- Peak pointer of a dial gauge. The main pointer pushes it upscale and leaves it at the highest reading.
- Datum: the dial's face, on the common axis.
- Main pointer: 25 mm long, between 0.8 and 1.1 mm height. Its hub, 3.6 mm in diameter, reaches 1.7 mm.
- Own axle: a 1.3 mm tail below a 1.97 mm shoulder at 2.7 mm height. The tail is spread to fix the pointer.
- Window: its underside is at 3.8 mm near the centre, 3.2 mm at 18.5 mm radius and 2.7 mm at 23.3 mm.
- The axle can rise 0.27 mm or sink 0.1 mm. The pointers must still meet, and this one must not touch the dial.
- The axle's friction is only 0.017 N mm. After a steady press that turns the pointers at 25 rad/s, it may coast 0.5 point at most (1 point is 3.6°).
- Easily told from the black main pointer.
- 3,000 a year.

Friction of 0.017 N mm stops only a very light pointer, so I use 0.1 mm aluminium and taper the blade from 1.1 mm to about 0.3 mm. Its inertia is roughly 0.6 g mm². At 25 rad/s that is 1.9 x 10⁻⁷ J, which the friction absorbs in 0.011 rad, or 0.2 point.

The blade runs flat over the main pointer's hub to 18.5 mm radius, then bends down by 23°. Its tip, at 23.3 mm, hangs 0.53 mm below the main pointer's upper face and 0.57 mm above the dial. If the axle rises 0.27 mm, 0.26 mm of overlap is left; if it sinks 0.1 mm, the dial is still clear.

The eye is 3.4 mm across, which leaves 1 mm of metal round the hole while the axle is spread. A die stamps outline and hole together, so the hole stays central in so small an eye, and the tip is bent afterwards. Red paint sets it apart.

The part in FreeCAD (millimetres):

```python
"""Drag pointer. The common axis is z; z = 0 is the flat blade's underside, 2.6 mm above the dial's face."""

import FreeCAD as App
import Part
from FreeCAD import Vector
from math import cos, radians, sin, tan

STRIP_BEND_R = 1
DRAG_KNEE = 18.5
DRAG_LEG = 5.2
DRAG_BEND = 23
DRAG_W = 1.1
DRAG_POINT = 0.3
DRAG_T, DRAG_EYE, DRAG_STUB = 0.1, 3.4, 1.3


def polar(r, angle):
    return Vector(r * cos(radians(angle)), 0, r * sin(radians(angle)))


def bent_strip(start, knee, leg, angle, t, r, w):
    """A strip along x on z = 0, whose middle line turns down by angle at x = knee."""
    setback = (r + t / 2) * tan(radians(angle / 2))
    centre = Vector(knee - setback, -w / 2, -r)
    straight = polar(leg - setback, -angle)

    top_start = Vector(start, -w / 2, t)
    top_bend = [centre + polar(r + t, a) for a in (90, 90 - angle / 2, 90 - angle)]
    top_end = top_bend[2] + straight
    low_start = Vector(start, -w / 2, 0)
    low_bend = [centre + polar(r, a) for a in (90, 90 - angle / 2, 90 - angle)]
    low_end = low_bend[2] + straight

    outline = Part.Wire([
        Part.LineSegment(top_start, top_bend[0]).toShape(),
        Part.Arc(*top_bend).toShape(),
        Part.LineSegment(top_bend[2], top_end).toShape(),
        Part.LineSegment(top_end, low_end).toShape(),
        Part.LineSegment(low_end, low_bend[2]).toShape(),
        Part.Arc(*reversed(low_bend)).toShape(),
        Part.LineSegment(low_bend[0], low_start).toShape(),
        Part.LineSegment(low_start, top_start).toShape(),
    ])
    return Part.Face(outline).extrude(Vector(0, w, 0))


def needle(length, width, point, eye, hole, depth):
    """A pointer along +x, with its eye, going depth each way from z = 0."""
    base = Vector(0, 0, -depth)
    corners = [(0, -width / 2), (length, -point / 2), (length, point / 2), (0, width / 2), (0, -width / 2)]
    outline = Part.makePolygon([Vector(x, y, -depth) for x, y in corners])
    blade = Part.Face(outline).extrude(Vector(0, 0, 2 * depth))
    body = Part.makeCylinder(eye / 2, 2 * depth, base).fuse(blade).removeSplitter()
    return body.cut(Part.makeCylinder(hole / 2, 2 * depth, base))


strip = bent_strip(-DRAG_EYE, DRAG_KNEE, DRAG_LEG, DRAG_BEND, DRAG_T, STRIP_BEND_R, 2 * DRAG_EYE)
pointer = strip.common(needle(DRAG_KNEE + DRAG_LEG, DRAG_W, DRAG_POINT, DRAG_EYE, DRAG_STUB, DRAG_LEG))

result = pointer.removeSplitter()
Part.show(result)
```
